A 42 kg battery, 160 wide, lies lengthwise in a robot's frame on two cross-pieces. Please design the cross-piece; we need 200 a year.

It spans between two side members whose inner faces are 187.5 to each side of the middle. Its top must be level with theirs, and they are 40 high. A 1.5 mm floor sheet lies on it, then the battery. A strap over the battery comes down on each side, and is held by an M6 screw from above, 94 from the middle. These screws are removed at service, and nobody can reach underneath with a spanner.

The more heavily loaded piece carries 53 % of the battery. Allow three times its weight for bumps. The surroundings are damp.

The load is 42 × 9.81 × 3 × 0.53 = 655 N, spread over the middle 160 mm of a 375 mm span. That makes about 48 N·m in the middle, or 26 MPa in a 30 × 30 × 2 box tube of S235. Stiffness and welding matter more than strength, so the common frame tube will do.

The strap screws need more thread than a 2 mm wall offers, and tightening them across a hollow tube would draw its walls together. I therefore drill a 14 mm hole through both walls at each screw, 94 mm from the middle. A solid tapped boss passes through and is welded in, so the screw clamps solid metal.

The holes take nearly half of the top and bottom walls. The bending is lower there, about 31 N·m, and the stress comes out at about 27 MPa, nearly the same.

Once its ends and the bosses are welded all round, the tube would be closed. Hot air would blow through the last weld and leave a pinhole, which lets the damp in. I therefore drill a 5 mm vent in its underside, 30 mm from one end, where the bending is only about 10 N·m. It stays open, so that water can drain out.

CAD program (FreeCAD, mm):

```python
"""Battery bearer. Tapped bosses go right through it, so that the straps' screws clamp solid metal."""

import FreeCAD as App
import Part
from FreeCAD import Vector

LEFT, RIGHT = -1, 1
SIDES = (LEFT, RIGHT)
SKIN = 1.5
BODY_HALF = 220  # half width
RIVET_NUT_HEAD = 1
TUBE, TUBE_WALL, TUBE_CORNER = 30, 2, 3
FRAME_OUT = BODY_HALF - SKIN - RIVET_NUT_HEAD
FRAME_IN = FRAME_OUT - TUBE
STRAP_BOLT_Y = 94
SCREW_BOSS = 14
VENT, VENT_FROM_END = 5, 30  # the welded tube is closed otherwise


def rounded_bar(width, height, radius, length):
    bar = Part.makeBox(width, height, length, Vector(-width / 2, -height / 2, -length / 2))
    corners = [e for e in bar.Edges if e.BoundBox.ZLength > length / 2]
    return bar.makeFillet(radius, corners)


wall = TUBE_WALL
radius = TUBE_CORNER
hole = SCREW_BOSS
depth = TUBE + 1

tube = rounded_bar(TUBE, TUBE, radius, 2 * FRAME_IN)
tube = tube.cut(rounded_bar(TUBE - 2 * wall, TUBE - 2 * wall, radius - wall, 2 * FRAME_IN))

for side in SIDES:
    tube = tube.cut(Part.makeCylinder(hole / 2, depth + 1, Vector(0, TUBE / 2 + 1, side * STRAP_BOLT_Y), Vector(0, -1, 0)))

# through the underside only
tube = tube.cut(Part.makeCylinder(VENT / 2, 2 * wall, Vector(0, -TUBE / 2 - 1, FRAME_IN - VENT_FROM_END), Vector(0, 1, 0)))

result = tube
Part.show(result)
```
